Small round push keys on the face of a car radio, five on each radio, so 1,000,000 a year. Each carries a symbol that must glow at night from lamps behind it.

Depths are measured rearward from the inner side of the face's front wall.

- The wall is 1.5 mm thick, with a hole of 5.9 mm. The key must stay in it and stand about 1 mm proud.
- The next key's centre may be only 8 mm away.
- A silicone sheet, 0.8 mm thick, lies behind the key with its front side at 0.95 mm when free. It pushes the key forward and can hold it by a 1.6 mm hole on the key's axis.
- The switch's plunger ends at 4.8 mm, on the same axis. It needs 1.6 N and moves 0.25 mm. It must not be touched while the key is at rest.

The symbol has to glow, so the key is moulded in translucent ABS and painted.

The cap is 5.5 mm across, which leaves 0.2 mm all round in its hole, and stands 1.2 mm proud with a 0.6 mm rounded edge. Behind the wall a flange of 6.7 mm keeps it from falling out, and at 8 mm spacing two flanges still clear each other by 1.3 mm. The flange is 1.1 mm thick, so it reaches 0.15 mm into the silicone's free position. That slight squeeze keeps the key forward and quiet.

The cap is hollow, with a 1.2 mm top and a 1 mm wall, to limit sink marks and let light through. From its middle a stem of 1.8 mm runs back, tapering by 0.7 degrees. It is half as thick again as the top it stands on, so a shallow sink can still show in the middle of the symbol; the first mouldings must be looked at for it before they are painted. The silicone grips it in the 1.6 mm hole, so the keys can be set in the sheet before assembly. The stem ends at 4.6 mm, 0.2 mm short of the plunger, and the whole stroke is 0.45 mm.

The model, in FreeCAD:

```python
"""Round key, drawn at the place of one of the five in the radio.

Its front looks to -Y. The inner side of the face's wall is at y = -18.5, and depths run from there to +Y.
"""

import FreeCAD as App
import Part
from FreeCAD import Vector
from math import cos, radians, sin, tan

BEZEL_H = 56
WALL = 1.5
FACE_Z = (6.6, 20)
PANEL_Z = (9.6, 11.2)
INSIDE = FACE_Z[1] - WALL
PAD, ARC_R = (-63.5, -2.5), (14, 19.5)
POWER_ANGLE = 243
ROUND_D = 5.5
KEY_TOP = 21.2
KEY_FLANGE = 1.1
KEY_LIP = 0.6
KEY_PLAY = 0.2
SWITCH_H = 2.5


def polar(centre, radius, angle):
    return centre[0] + radius * cos(radians(angle)), centre[1] + radius * sin(radians(angle))


ARC_MID = sum(ARC_R) / 2
x, y = polar(PAD, ARC_MID, POWER_ANGLE)
z = BEZEL_H / 2 + y
front = Vector(0, -1, 0)

# translucent under its paint, for lit legends
cap = Part.makeCylinder(ROUND_D / 2, KEY_TOP - INSIDE, Vector(x, -INSIDE, z), front)
rim = [e for e in cap.Edges if e.CenterOfMass.y < -KEY_TOP + 0.01]
cap = cap.makeFillet(0.6, rim)

# flange, hollow and stem
back = Vector(x, -(INSIDE - KEY_FLANGE), z)
flange = Part.makeCylinder(ROUND_D / 2 + KEY_LIP, KEY_FLANGE, back, front)
hollow = Part.makeCylinder(ROUND_D / 2 - 1, KEY_TOP - 1.2 - (INSIDE - KEY_FLANGE), back, front)
stem_h = KEY_TOP - 1.2 - (PANEL_Z[1] + SWITCH_H + KEY_PLAY)
stem = Part.makeCone(
    1.8 / 2,
    1.8 / 2 - stem_h * tan(radians(0.7)),
    stem_h,
    Vector(x, -(KEY_TOP - 1.2), z),
    Vector(0, 1, 0),
)

result = cap.fuse(flange).cut(hollow).fuse(stem).removeSplitter()
Part.show(result)
```
